We need the lower plates of an excavator quick coupler, two per unit, 2,000 a year. One shape serves both sides.

Positions are (x rearward, z up) in mm from the frame datum. The front attachment pin, 40 mm, enters from the front and seats at (55, 37.5) in a 41 mm seat shared with a liner between the plates. The rear attachment pin, also 40 mm, comes up from below and rests with its centre at z 54.5, x 214 to 227. Cross pins: 20 mm at (54, 122.5), 25 mm at (222, 161.5), and a 16 mm pin pushed in by hand at (253, 161.5).

The inner face is 52 mm from the middle plane; attachment ears start at 70. Hose elbows at (101, 159) and (103, 171) reach out to 56 mm and need spanner room from above.

Each plate takes 50 kN down on the jaw and 50 kN up from the rear pin, in grit.

Both attachment pins bear on this plate's edges in grit, so it is 450 HB wear steel. It is laser cut at 16 mm, which puts the outer face at 68 mm and leaves 2 mm to the ears. It is preheated for welding into the frame.

The jaw is a 20.5 mm radius open to the front, with 17 mm of steel under the seat. Its lower lip runs 29.5 mm forward of the pin's centre, so the pin is still carried if it creeps outward. Behind the jaw the underside rises in a hollow, then comes down in a 50 mm radius to z 74.5, where the rear pin rests.

The top edge is cut down in a 55 mm radius around the elbows. That leaves about 26 mm below the lower one for a spanner.

The cross-pin holes are finished in line after welding, since a laser-cut hole is no fit for a pin. The hand-fitted pin gets 16.5 mm, so that it still enters when dirty.

The part in OpenSCAD (millimetres):

```openscad
// Cheek, drawn lying flat: x is rearward, y is the frame's z (up), and z runs through the plate's thickness from one face.

$fn = 96;

PIN_D = 40;
JAW = [55, 37.5];
JAW_R = PIN_D / 2 + 0.5;
ANCHOR = [54, 122.5];
PIVOT = [222, 161.5];
SAFETY = [253, 161.5];
ANCHOR_D = 20;
PIVOT_D = 25;
SAFETY_HOLE = 16.5;
PLATE = 16;
// Each arc is [x, y, radius]; a negative radius is a hollow.
CHEEK = [[33, 7.5, 7.5], [56, 70, 70], [172, 37, -50], [223, 124.5, 50], [258, 132, 33], [274, 180, 8], [191, 182, 6], [172, 142, -8],
         [113, 179.5, -55], [60, 145, 5], [8, 132, 3], [-122, 50, -150], [42, 72, 14], [JAW[0], JAW[1], -JAW_R], [33, 9.5, 7.5]];

eps = 0.01;

// The angle of the normal to the straight line from one arc to the next.
function tangent(first, second) =
    let (d = [second[0] - first[0], second[1] - first[1]])
    atan2(d[1], d[0]) - acos((first[2] - second[2]) / norm(d));

// An angle brought into 0 to 360.
function wrap(angle) = (angle % 360 + 360) % 360;

// The points of one arc between its two tangent lines, at most a degree apart.
function arc(before, this, after) =
    let (
        r = this[2],
        start = tangent(before, this),
        sweep = sign(r) * wrap(sign(r) * (tangent(this, after) - start)),
        steps = max(1, ceil(abs(sweep)))
    )
    [for (i = [0 : steps])
        let (angle = start + sweep * i / steps)
        [this[0] + r * cos(angle), this[1] + r * sin(angle)]];

module outline(arcs) {
    n = len(arcs);
    polygon([for (i = [0 : n - 1])
        each arc(arcs[(i + n - 1) % n], arcs[i], arcs[(i + 1) % n])]);
}

module cheek() {
    difference() {
        linear_extrude(PLATE) outline(CHEEK);

        for (hole = [[ANCHOR, ANCHOR_D], [PIVOT, PIVOT_D], [SAFETY, SAFETY_HOLE]])
            translate([hole[0][0], hole[0][1], -eps])
                cylinder(d = hole[1], h = PLATE + 2 * eps);
    }
}

cheek();
```
